The speed controller of a drone's motor rides on top of the arm, out in the spray and the propeller's wind. It needs a housing. Distances run inward along the arm from the motor mount's face; heights are from the axis of the 35 mm arm tube.

- Controller: 62 by 30 by 13 mm, lying from 21 to 83 mm, with plugs at both ends. It passes up to 60 A and must shed its heat.
- Supply leads rise from the tube through an 18 mm hole at 101 mm.
- A 2 mm end plate closes each end, the outer one against the motor mount. A lid closes the top.
- Two M3 rods run the whole length, 17.5 mm either side of the axis at 17 mm height, and draw the plates together.
- Room: up to 145 mm inward and 60 mm wide.
- The plugs must be reachable from above. 1,200 a year.

End plates and a lid already close three sides, so what remains is a tray of constant section. I extrude it in 6063 and saw it to 110 mm. Because the top is open, the profile has no closed hollow and the die stays simple. The aluminium also carries the controller's heat out into the propeller's wind.

The underside is curved to sit astride the tube. Above it a flat pad, 16 mm wide at 19 mm height, takes the controller, which is bonded down. The walls are 1.2 mm.

At 46 mm wide, the case has room for the rods inside it, 1 mm clear of the controller's sides. The length leaves bays of 29 mm at the supply end and 19 mm at the motor end for plugs. The rim lies at 35.8 mm, 3.8 mm above the controller, and its 33 mm opening lets fingers reach the plugs.

Besides the saw cuts, only the 18 mm lead hole needs machining.

The part in OpenSCAD (millimetres):

```openscad
// ESC case.
//
// x = 0 is the case's inner end, 112 mm inward of the motor mount's face, and x runs outward to the motor; z is the height from the tube's axis.
// CASE_U and LEAD_U are distances from the drone's centre, which put the mount's face at 600.

$fn = 96;

eps = 0.01;

TUBE_D = 35;
CASE_U = [488, 598];
CASE_W = 46;
CASE_BOTTOM = 13;
CASE_TOP = 37;
CASE_WALL = 1.2;
CASE_FLOOR = 19;
CASE_PAD = 16;  // the controller is bonded to this
CASE_RIM = CASE_TOP - CASE_WALL;
LEAD_U = 499;
LEAD_HOLE_D = 18;

function both_sides(half) = concat(half, [for (i = [len(half) - 1:-1:0]) [-half[i].x, half[i].y]]);

// The sloping sides run on past the top by extra.
function case_half(extra = 0) = [
    [CASE_W / 2 - 2, CASE_BOTTOM],
    [CASE_W / 2, CASE_BOTTOM + 2],
    [CASE_W / 2, CASE_TOP - 6],
    [CASE_W / 2 - 6 - extra, CASE_TOP + extra]
];

// A tray that sits on the tube, open at the top.
module case_section() {
    difference() {
        polygon(both_sides(case_half()));
        circle(d = TUBE_D + 0.2);
        difference() {
            offset(delta = -CASE_WALL) polygon(both_sides(case_half(eps)));
            circle(r = TUBE_D / 2 + 0.1 + CASE_WALL);
            square([CASE_PAD, 2 * CASE_FLOOR], center = true);
        }
        translate([-CASE_W / 2, CASE_RIM]) square([CASE_W, CASE_WALL + eps]);
    }
}

difference() {
    rotate([90, 0, 90]) linear_extrude(CASE_U[1] - CASE_U[0]) case_section();
    translate([LEAD_U - CASE_U[0], 0, 0]) cylinder(d = LEAD_HOLE_D, h = CASE_FLOOR + 1);
}
```
